This is the dish on which users set their samples, in a balance for 220 g that reads to 0.1 mg. Vessels are up to 65 mm across. Powders and liquids get spilled on it, and it is lifted off and wiped with water or 70% ethanol.

Heights are from the chamber's floor plate, distances from the pan's axis. A stainless hub carries the dish; its flange is 24 mm across, with its upper face 15.4 mm up. A draught ring surrounds it, 12 mm high and about 95 mm across inside near its top. The dish must close off the air there without touching. Below it is a collar, 32 mm across and 13 mm high, which it must cover against drips.

The sample weighs up to 0.22 x 9.81 = 2.2 N. People also lean on the dish with 50 N; above 15 N its support sinks by 1 mm. We make 3,000 balances a year.

A round blank of 0.6 mm stainless steel 304 is drawn, trimmed and welded to the hub, then polished. The steel stands ethanol, and a drawn dish has no seam to hold powder. Thin sheet keeps down the dead weight on the cell: about 8,500 mm² x 0.6 mm x 0.008 g/mm³ = 41 g.

The pan is 91 mm across, which leaves about 2 mm to the draught ring. Its skirt is 7 mm deep and ends 10 mm above the floor plate, 2 mm below the ring's top, so a draught has no straight way in.

The middle is a flat recess, 75 mm across and 1 mm deep. A 65 mm vessel stands flat in it with 5 mm to spare all round. Two shallow grooves cross the rim, left and right.

The underside clears the collar by 2.4 mm, so it stays free when the support sinks 1 mm. Whether the thin sheet takes 50 N at its rim without a dent is to be tested.

CAD program (build123d, mm):

```python
"""Pan. z = 0 is the top of its rim, 17 mm above the floor plate."""

from build123d import *

PAN_D = 91
PAN_H = 7
PAN_T = 0.6
DISH_D = 75
DISH_H = 1


def pan_form(inset, depth=PAN_H):
    """The pan as a solid: a shallow dish, with two grooves across its rim."""
    r, dish = PAN_D / 2 - inset, DISH_D / 2
    with BuildPart() as part:
        with BuildSketch(Plane.XZ) as half:
            Polygon((0, -depth), (r, -depth), (r, -inset), (dish + 3, -inset), (dish, -DISH_H - inset), (0, -DISH_H - inset), align=None)
            fillet(half.vertices().group_by(Axis.X)[-1].sort_by(Axis.Y)[-1], 3 * PAN_T - inset)
        revolve()
        with BuildSketch(Plane.YZ), Locations((0, 3.2 - 0.8)):
            Circle(3.2 + inset)
        extrude(amount=PAN_D, both=True, mode=Mode.SUBTRACT)
    return part.part


result = pan_form(0) - pan_form(PAN_T)
```
